- A trim ring round the camera's cover disc, on top of a household robot's lid.
- Datum: the floor of a round recess in the lid, on its axis. The recess is 49.3 mm across and 1.6 mm deep.
- The cover disc lies on the same floor and axis. It is 42.5 mm across and 1.4 mm thick, and scratches easily.
- The ring hides the joint between disc and lid. It may stand up to 1 mm above the lid.
- Buyers see it next to a bright metallic start button, and the two must match.
- It carries no load but fingers and a cleaning cloth, which must not catch on it.
- Needed: 60,000 a year.

The ring only has to look like metal and cover a joint, so it is moulded in ABS, which takes chrome plating well. Solid metal would add weight and cost for no gain in function.

It is 49 mm outside and 43 mm inside. That leaves 0.15 mm to the recess and 0.25 mm to the disc on each side, and 0.02 mm of chrome does not close either gap.

At 1.9 mm high it stands 0.3 mm above the lid and 0.5 mm above the disc, so whatever slides across the top meets the ring before the disc. The outer edge is bevelled by 0.9 mm from a height of 1.3 mm, below the lid's face, so a cloth runs up it. The inner bevel starts at 1.4 mm, level with the disc. The flat underside is the glue face.

The model, in CadQuery:

```python
"""Camera bezel."""

import cadquery as cq

BEZEL_D = 49
BEZEL_BORE = 43


def turned(points):
    """Revolves a profile of (radius, z) about an upright axis."""
    return cq.Workplane("XZ").polyline(points).close().revolve(360, (0, 0), (0, 1))


bezel = turned([
    (BEZEL_BORE / 2, 0),
    (BEZEL_D / 2, 0),
    (BEZEL_D / 2, 1.3),
    (BEZEL_D / 2 - 0.9, 1.9),
    (BEZEL_BORE / 2 + 0.5, 1.9),
    (BEZEL_BORE / 2, 1.4),
])

result = bezel
```
